Three of these go into each breaker, 1500 a year. The link carries the closing motion from a crank on the main shaft down to the rocker that moves one pole's contact.

- Upper end: a crank 20 mm thick with a rounded eye of 16 mm radius, on a 15.95 mm pin. The pin's circlips leave 30 mm between them. The crank turns 57° relative to the link.
- Lower end: two rocker plates with 31 mm between them, on a second 15.95 mm pin. The rocker turns 29° relative to the link.
- The pins are parallel and 90 mm apart, with both ends centred on one plane.

On its way the link passes through a slot 44 mm wide in the deck.

It works in compression. A third of the main shaft's 250 N m, at the smallest arm of 15.3 mm, gives 83 / 0.0153 = 5.4 kN. A closing stroke takes about 50 ms. Indoor air with condensation.

The crank is a single plate and the rocker a pair, so the link needs a fork at the top and a solid end at the bottom. Both are 30 mm wide. That fits the circlips of the upper pin and leaves 0.5 mm on each side between the rocker plates.

I mill it from C45 as a straight bar 30 mm wide with fully rounded ends, and ream both 16 mm holes in one clamping so that the pins stay parallel.

The fork's slot is 20.4 mm wide, 0.2 mm more than the crank on each side. Its floor lies 38 mm from the pin, well clear of the crank's 16 mm eye through the whole 57°. Two cheeks of 4.8 mm remain. At 5.4 kN they press on the pin with 5400 / (2 × 4.8 × 16) = 35 MPa, and below it they carry 5400 / (2 × 4.8 × 30) = 19 MPa. The pins can therefore run directly in the steel, provided that they are greased: dry, they would gall, and condensation would rust them fast in bores with only 0.05 mm of play. I have the link blackened and oiled, and both bores greased at assembly. The link has no grease holes, so at each service the joints get oil instead, dripped into the gaps beside the crank and beside the link's lower end.

CAD program (FreeCAD, mm):

```python
"""Drive link."""

import FreeCAD as App
import Part
from FreeCAD import Vector

LINK_FORK_L = 38
LEVER_T = 20
LINK_L = 90
FORK_W = 30
PIN_D = 16

hub_r = eye_r = 15
half = FORK_W / 2
a, b = Vector(0, hub_r, -half), Vector(0, -hub_r, -half)
c, d = Vector(LINK_L, -eye_r, -half), Vector(LINK_L, eye_r, -half)
edges = [
    Part.Arc(a, Vector(-hub_r, 0, -half), b).toShape(),
    Part.LineSegment(b, c).toShape(),
    Part.Arc(c, Vector(LINK_L + eye_r, 0, -half), d).toShape(),
    Part.LineSegment(d, a).toShape(),
]
link = Part.Face(Part.Wire(edges)).extrude(Vector(0, 0, FORK_W))

slot_w = LEVER_T + 0.4
slot = Part.makeBox(LINK_FORK_L + 20, 40, slot_w, Vector(LINK_L - LINK_FORK_L, -20, -slot_w / 2))
link = link.cut(slot)

for x in (0, LINK_L):
    link = link.cut(Part.makeCylinder(PIN_D / 2, 2 * FORK_W, Vector(x, 0, -FORK_W)))

result = link
Part.show(result)
```
